This is the upper body of a stacking toy plug, 15.8 mm square and 6.4 high. From its centre and underside, with x toward the lead, it offers the next plug two 4.8 x 1.8 mm studs at x -4, y ±4, and a 3.3 x 9.9 mm socket at x 3.15. The neck of a plug below, 7.8 mm wide, rises 1.8 into its rear edge.

An ABS insert closes it from below. The insert has hexagonal pegs, 1.68 mm across corners, under the studs from z 5.3 to 6.9, and sprung barbs on both sides at x ±4.6-5.5, z 3.45. Its neck floor is at z 3.5, with a rib up to 4.6 at x 8.7. Contacts at x 1.65 and 4.65 reach z 8.17; their forks, up to z 4.8, must cut into a 5.6 x 1.4 mm ribbon. The lead may be pulled with 20 N. Build 50,000 a year.

The shell has to press the ribbon on to the forks, hold it and stay shut. Moulded ABS gives the studs their accuracy and bonds to the insert with solvent.

A pad under the roof ends at z 4.9, just above the fork tips, and pushes the cores down as the halves close. It is slotted so that the contacts can spring. Behind the two front contacts the slots leave 0.42 mm of the socket's rim, over a width of 1.7 mm, so the melt has at most 0.85 mm to run into it from the thick rim on each side. The rim's front is plain for that reason: a relief of 0.15 mm would leave only 0.27 mm, which is too thin to fill reliably in ABS.

The neck has two cheeks and a pocket above the insert's rib. The ribbon bends up into the pocket through gaps of 1.15 mm, less than its own 1.4 mm, so much of a pull is taken there before it reaches the forks.

Blind 1.6 mm holes inside the studs crush the pegs' corners and leave 1.1 mm of stud on top. Windows in both sides, formed by slides, catch the barbs. An 8 mm notch in the rear wall, 2 mm high, clears the neck of the plug below.

The part in CadQuery (millimetres):

```python
"""Plug shell."""

import math
import cadquery as cq

GRID = 8
STUD_D, STUD_H = 4.8, 1.8
WALL = 1.3
FINE_DRAFT = 0.55
PLAY = 0.1  # a side, between shells
PEG_HOLE_D = 1.6
SIDES = (-1, 1)
LEAD_IN = 0.3
PLUG_W, PLUG_H, PLUG_WALL, PLUG_ROOF = 15.8, 6.4, 1.5, 1.1
PLUG_INSIDE = PLUG_W - 2 * PLUG_WALL
SOCKET_X = 3.15
RIM = (6.1, 11, 12.6)  # plain in front, where the contacts' slots leave 0.42 of it
TROUGH = (3.3, 9.2, 9.9)
NECK_X, NECK_W, CORE_Z = 11.5, 7.8, 4.2
NECK_PANEL, NECK_PANEL_X, NECK_PANEL_H = (4.5, 5.5), 8.75, 0.15
NECK_CHEEK = 1.05
NECK_ROUND = 0.4
HUMP_X = 8.7
NECK_POCKET_L = 3
NECK_FLARE = 0.4  # toward the forks
NECK_LIP_R, NECK_LIP_W, NECK_LIP_Z = 1, 6.4, 6.6
LATCH_W, LATCH_Z = 3.2, (3.4, 4.5)
INSERT_Z = 2
STUD_TOP = 1.1
CONTACT_T, CONTACT_W, CONTACT_PITCH, CONTACT_ROW = 0.25, 1.6, 1.6, 1.5
CONTACT_TAB = 0.72
CONTACT_ANGLE = 75
CONTACT_PLAY = 0.05
CONTACT_TRAVEL = 0.38
PRESSER_HALF_W = 3.6
CORE_D = 1.4
CORES = (-1.5, -0.5, 0.5, 1.5)


def lean(length, angle):
    """What a drafted face gives way over that length."""
    return length * math.tan(math.radians(angle))


def mirrored(half):
    """An outline from the corners of its +y half, which are listed by rising x."""
    return [(x, -y) for x, y in half if y] + list(half[::-1])


def block(x, y, z):
    """A box between two values on each axis."""
    return cq.Workplane(origin=(x[0], y[0], z[0])).box(x[1] - x[0], y[1] - y[0], z[1] - z[0], centered=False)


TOP = PLUG_H + STUD_H
PLUG_CEILING_Z = PLUG_H - PLUG_ROOF
INSERT_HALF = PLUG_INSIDE / 2 - lean(PLUG_CEILING_Z, FINE_DRAFT) - PLAY / 2
CHANNEL_HALF_W = NECK_W / 2 - NECK_CHEEK
CHANNEL_TOP = CORE_Z + CORE_D / 2
STUDS = [(-GRID / 2, side * GRID / 2) for side in SIDES]
TAB_REACH = CONTACT_TAB + CONTACT_T / 2 * math.cos(math.radians(CONTACT_ANGLE))
FRONT, REAR = -1, 1
ROWS = dict(zip(CORES, (REAR, FRONT, REAR, FRONT)))


def barrel(across, straight, length):
    """The contact socket or its rim, on the plug's roof: straight sides and bulged ends."""
    x0, x1, y = SOCKET_X - across / 2, SOCKET_X + across / 2, straight / 2
    return (
        cq.Workplane(origin=(0, 0, PLUG_H))
        .moveTo(x0, -y)
        .threePointArc((SOCKET_X, -length / 2), (x1, -y))
        .lineTo(x1, y)
        .threePointArc((SOCKET_X, length / 2), (x0, y))
        .close()
        .extrude(STUD_H)
        .edges("|Z")
        .fillet(0.4)
    )


def contact_slot(core):
    """The slot for a core's contact, with a lead-in at the end that the contact enters."""
    row = ROWS[core]
    inward, outward = CONTACT_T / 2 + CONTACT_PLAY, TAB_REACH + CONTACT_TRAVEL
    length, width = inward + outward, CONTACT_W + 2 * CONTACT_PLAY
    x = SOCKET_X + row * (CONTACT_ROW + (outward - inward) / 2)
    wider = 2 * lean(LEAD_IN, 30)
    mouth = cq.Workplane(origin=(x, core * CONTACT_PITCH, CHANNEL_TOP))
    lead_in = (
        mouth.rect(length + wider, width + wider)
        .workplane(offset=LEAD_IN)
        .rect(length, width)
        .loft(combine=False)
    )
    slot = cq.Workplane(origin=(x, core * CONTACT_PITCH, CHANNEL_TOP)).rect(length, width).extrude(TOP - CHANNEL_TOP)
    return slot.union(lead_in)


def neck_notch():
    """The gap in the shell's rear wall for the neck of the plug below."""
    return (
        cq.Workplane()
        .center((NECK_X + 1) / 2, 0)
        .rect(NECK_X + 1, NECK_W + 2 * PLAY)
        .extrude(INSERT_Z, taper=FINE_DRAFT)
    )


def make_plug_shell():
    shell = cq.Workplane().rect(PLUG_W, PLUG_W).extrude(PLUG_H, taper=FINE_DRAFT)

    neck_start = SOCKET_X + TROUGH[0] / 2
    neck_plan = (
        cq.Sketch()
        .push([((neck_start + NECK_X) / 2, 0)])
        .rect(NECK_X - neck_start, NECK_W)
        .reset()
        .vertices(">X")
        .fillet(NECK_ROUND)
    )
    neck = cq.Workplane(origin=(0, 0, INSERT_Z)).placeSketch(neck_plan).extrude(TOP - INSERT_Z, taper=FINE_DRAFT)
    lip = (
        cq.Workplane("XZ", origin=(NECK_X - 0.2, 0, NECK_LIP_Z))
        .circle(NECK_LIP_R)
        .extrude(NECK_LIP_W / 2, both=True)
    )
    shell = shell.union(neck).union(lip).union(barrel(*RIM)).cut(barrel(*TROUGH))

    panel = cq.Workplane(origin=(NECK_PANEL_X, 0, TOP)).rect(*NECK_PANEL).extrude(-NECK_PANEL_H)
    studs = (
        cq.Workplane(origin=(0, 0, PLUG_H))
        .pushPoints(STUDS)
        .circle(STUD_D / 2)
        .extrude(STUD_H)
        .faces(">Z")
        .edges()
        .fillet(0.15)
    )
    shell = shell.cut(panel).union(studs)

    inside = cq.Workplane().rect(PLUG_INSIDE, PLUG_INSIDE).extrude(PLUG_CEILING_Z, taper=FINE_DRAFT)
    latches = (
        cq.Workplane("XZ", origin=(0, 0, sum(LATCH_Z) / 2))
        .pushPoints([(-GRID / 2, 0), (GRID / 2, 0)])
        .rect(LATCH_W, LATCH_Z[1] - LATCH_Z[0])
        .extrude(PLUG_W, both=True)
    )
    shell = shell.cut(inside).cut(neck_notch()).cut(latches)

    # the lead's channel between the neck's cheeks, and its pocket
    channel = (
        cq.Workplane(origin=(0, 0, INSERT_Z))
        .polyline(
            mirrored(
                [
                    (INSERT_HALF, CHANNEL_HALF_W + NECK_FLARE),
                    (PLUG_W / 2, CHANNEL_HALF_W),
                    (NECK_X, CHANNEL_HALF_W),
                ]
            )
        )
        .close()
        .extrude(CHANNEL_TOP - INSERT_Z)
    )
    pocket = (
        cq.Workplane(origin=(HUMP_X, 0, CHANNEL_TOP))
        .rect(NECK_POCKET_L, 2 * CHANNEL_HALF_W)
        .extrude(TOP - WALL - CHANNEL_TOP)
    )
    shell = shell.cut(channel).cut(pocket)

    # a pad under the ceiling presses the cores into the contacts' forks as the plug is shut
    shell = shell.union(
        block((-PLAY, PLUG_W / 2 - 1), (-PRESSER_HALF_W, PRESSER_HALF_W), (CHANNEL_TOP, PLUG_CEILING_Z))
    )
    for core in CORES:
        shell = shell.cut(contact_slot(core))

    for x, y in STUDS:
        place = cq.Vector(x, y, PLUG_CEILING_Z)
        hole = cq.Solid.makeCylinder(PEG_HOLE_D / 2, TOP - STUD_TOP - PLUG_CEILING_Z, place)
        lead_in = cq.Solid.makeCone(PEG_HOLE_D / 2 + PLAY, PEG_HOLE_D / 2 - PLAY, 2 * PLAY, place)
        shell = shell.cut(cq.Workplane(obj=hole)).cut(cq.Workplane(obj=lead_in))
    return shell


result = make_plug_shell()
```
